We need a guide that keeps a latch's hand lever down on the trailer's side rail and stops it at both ends of its swing.

Datum: the lever's upright pivot bolt, 208 mm inboard of the rail's centreline. The rail is 50 mm square steel tube, galvanised after welding. The lever is a flat bar, 50 wide and 6 thick, its underside 1 mm above the rail. It must swing from 7 degrees ahead of square to 21 degrees behind.

A hard pull can put 250 N on either stop, along the rail.

Room: a 60 mm cross tube comes down to 22 mm above the rail, its axis 114 mm behind the bolt. Beside it, a side plate comes down 8 mm outboard of the rail's centreline.

It lives outdoors, in mud. 150 a year.

One flat bridge standing on the rail does both jobs: its underside holds the lever down and its two legs are the stops. I cut it by laser from 8 mm S235, which welds to the rail and is galvanised with it.

The opening is 8 mm high, so the 6 mm lever has 1 mm above and below. Its ends come from the lever's edges at the bridge's outer face, 212 mm from the bolt. Behind, 212 tan 21 + 25 / cos 21 = 108 mm; ahead, 212 tan 7 + 25 / cos 7 = 51 mm.

The bridge is 20 mm high in all, which passes 2 mm under the cross tube and leaves 12 mm of steel over the lever. Centred on the rail, its outer face is 4 mm from the side plate. The legs stand on feet 22 and 35 mm long, ample weld for 250 N.

The part in FreeCAD (millimetres):

```python
"""Lever guide. A bridge over the latch lever, whose two ends stop it. Drawn from the latch bolt's x."""

from math import cos, radians, tan
import FreeCAD as App
import Part
from FreeCAD import Vector

PLATE = 6
HEAVY = 8
SIDE_Y = 385
LATCH_Y = -177
LATCH_SWING = 28
LEVER_W = 50
LEVER_ANGLE = 21


def upright_edge(shape, x, y):
    return [e for e in shape.Edges if e.CenterOfMass.distanceToPoint(Vector(x, y, 0)) < 0.001]


reach = SIDE_Y + HEAVY / 2 + LATCH_Y
rear, front = [side * (reach * tan(radians(a)) + LEVER_W / 2 / cos(radians(a)))
               for side, a in ((-1, LEVER_ANGLE), (1, LATCH_SWING - LEVER_ANGLE))]
points = [(rear - 22, 0), (rear, 0), (rear, PLATE + 2), (front, PLATE + 2), (front, 0), (86, 0), (86, 3),
          (54, 20), (rear - 22, 20)]
outline = Part.makePolygon([Vector(x, y, -HEAVY / 2) for x, y in points + points[:1]])
guide = Part.Face(outline).extrude(Vector(0, 0, HEAVY))
guide = guide.makeFillet(20, upright_edge(guide, 54, 20))
guide = guide.makeFillet(8, upright_edge(guide, rear - 22, 20))

result = guide
Part.show(result)
```
